A spraying drone's nozzle tubes hang below its motor housings. This part reaches down from the flat plate under each housing to a tube.

Datum: where the part's axis meets the plate's underside.

- Plate: horizontal, 3 mm aluminium 6061, 98 mm across. The datum lies 16 mm from its middle.
- Nozzle tube: horizontal. Its axis is met 153 mm below the datum, 140.6 mm across and 105.4 mm along the tube.
- At the lower end a clamp with a 28 mm bore takes the part. Its stop lies 23 mm short of the nozzle tube's axis.
- Worst load: a 100 N knock on the nozzle tube's free end, 526 mm out horizontally from the datum.
- Rotor shaking, spray, washing.
- 600 a year; the same part at every housing.

The run is √(140.6² + 105.4² + 153²) = 233 mm. Less the 23 mm at the clamp, that makes 210 mm along the axis, leaning 49° from plumb.

The clamp asks for 28 mm, so I take drawn aluminium tube of that size with a 1.2 mm wall. The knock bends its root by at most 100 N × √(526² + 153²) mm = 55 N m. Over a section modulus of 649 mm³ that is 84 MPa. Welding softens 6061 to around 115 MPa, so the margin is thin, and a knock test must confirm it.

The lower end is cut square for the clamp's stop. The upper end is mitred to the lean, so it meets the plate all round and can be welded there with one continuous fillet. There are no holes or bends: two saw cuts make the part. It is anodised with its plate, after welding.

The part in CadQuery (millimetres):

```python
"""Strut. The middle of its square lower end is the origin, and z runs up its axis; the brief's datum lies at z = 210."""

import math
import cadquery as cq

ARM_Z = 710
ARM_ANGLE = {"Front": 50, "Middle": 95, "Rear": 141}  # from the nose
ARM_ROOT_Y = {"Front": -25, "Middle": 0, "Rear": 35}  # where each arm's line crosses the keel
MOTOR_R = {"Front": 900, "Middle": 1000, "Rear": 810}
ARMS = [("Front", 1), ("Middle", 1), ("Rear", 1), ("Rear", -1), ("Middle", -1), ("Front", -1)]  # anticlockwise from above
POD_BOTTOM = 49
POD_PLATE_T = 3
BOOM_Z = 505
BOOM_D = 25
STRUT_D, STRUT_WALL, STRUT_ALONG, STRUT_OFF = 28, 1.2, 115, 16  # each strut lands this far along its tube from its pod


def arm_frame(kind, side):
    """x runs out along the arm from the keel."""
    return cq.Location((0, ARM_ROOT_Y[kind], ARM_Z), (0, 0, 1), side * ARM_ANGLE[kind] - 90)


def tan(angle):
    return math.tan(math.radians(angle))


POD_AT = [(arm_frame(kind, side) * cq.Location((MOTOR_R[kind], 0, 0))).toTuple()[0] for kind, side in ARMS]
BOOM_X = (POD_AT[0][0] + POD_AT[1][0]) / 2  # midway between the front and the middle pods
STRUT_ACROSS = BOOM_X - POD_AT[0][0]
STRUT_RUN = cq.Vector(STRUT_ACROSS, STRUT_ALONG, 0) * (1 - STRUT_OFF / math.hypot(STRUT_ACROSS, STRUT_ALONG)) + cq.Vector(
    0, 0, BOOM_Z - ARM_Z + POD_BOTTOM + POD_PLATE_T)
STRUT_LEAN = math.degrees(math.acos(-STRUT_RUN.z / STRUT_RUN.Length))
STRUT_SKEW = math.degrees(math.asin(STRUT_RUN.y / STRUT_RUN.Length))
TEES = {"Strut clamp": (BOOM_D, STRUT_D, STRUT_SKEW)}  # run, branch, skew


def tee_seat(name):
    """From the middle of a tee to the square end of its branch tube."""
    run, branch, skew = TEES[name]
    return math.ceil(run / 2 / math.cos(math.radians(skew)) + branch / 2 * tan(skew) + 1)


STRUT_L = STRUT_RUN.Length - tee_seat("Strut clamp")


def tube(d, wall, length):
    return cq.Workplane("XY").circle(d / 2).circle(d / 2 - wall).extrude(length)


above = (
    cq.Workplane(cq.Plane(origin=(0, 0, STRUT_L), xDir=(0, 1, 0), normal=(tan(STRUT_LEAN), 0, 1)))
    .rect(4 * STRUT_D, 4 * STRUT_D)
    .extrude(2 * STRUT_D)
)
strut = tube(STRUT_D, STRUT_WALL, STRUT_L + STRUT_D).cut(above)

result = strut
```
